- One of two parallel members at the front of a welded A-shaped lifting arm, behind its tow ball. They lie 40 mm either side of the arm's middle.
- Datum: the line where the plate on top of them bends down toward the ball. A closing cap, 2 mm thick and with a 4 mm vent hole that is stopped with sealant after painting, starts at this line.
- 137.7 mm behind the datum, the member's centre line meets a splayed member at 35 degrees. That one is rectangular tube, 40 wide, 20 high, 2 mm wall.
- The plate is welded on top, and a 5 mm lug for the lift rod on the inner side, 20 mm from the arm's middle.
- Bending, ball down: 68 N m on each member, from 150 kg and 1,500 N of pull.
- Painted, in salt air. Annual quantity 80.

The simplest sound joint is between equal sections, so this is the same 40 x 20 x 2 tube, in S235. Its top then lies level for the plate. Its inner face falls at 40 − 20 = 20 mm from the arm's middle, flat against the lug.

The section is strong enough lying down: 68,000 N mm over about 1,380 mm³ gives 50 MPa.

The length along the centre line is 135.7 mm, the distance from cap to kink. The front end is sawn square for the cap. The rear end is mitred at 17.5 degrees, half the splay, so both tubes show the same cut outline and their walls meet all round for the weld. Two saw cuts finish the piece: it needs no vent of its own, as the hole in the cap lets the hot air out during welding.

The model, in CadQuery:

```python
"""Head tube. The origin is the middle of its square front end, 2 mm behind the datum and 10 mm below the plate; x runs rearward, y outward, z up."""

import math
import cadquery as cq

TUBE_W = 40
TUBE_H = 20
TUBE_WALL = 2
TUBE_R = 3
RAIL_Y = 237
HEAD_TUBE_Y = 40
KNEE_U = -108
SPLAY = 35
HEAD_TUBE_U = -525
NECK_U = KNEE_U - (RAIL_Y - HEAD_TUBE_Y) / math.tan(math.radians(SPLAY))

length = NECK_U - HEAD_TUBE_U
end = -SPLAY / 2
skew = TUBE_W * math.tan(math.radians(end))

bore = (
    cq.Workplane("YZ")
    .rect(TUBE_W - 2 * TUBE_WALL, TUBE_H - 2 * TUBE_WALL)
    .extrude(length + TUBE_W)
    .edges("|X")
    .fillet(TUBE_R - TUBE_WALL)
)
mitred = (
    cq.Workplane("XY")
    .polyline([(0, -TUBE_W), (length - skew, -TUBE_W), (length + skew, TUBE_W), (0, TUBE_W)])
    .close()
    .extrude(TUBE_H, both=True)
)
tube = (
    cq.Workplane("YZ")
    .rect(TUBE_W, TUBE_H)
    .extrude(length + TUBE_W)
    .edges("|X")
    .fillet(TUBE_R)
    .cut(bore)
    .intersect(mitred)
)

result = tube
```
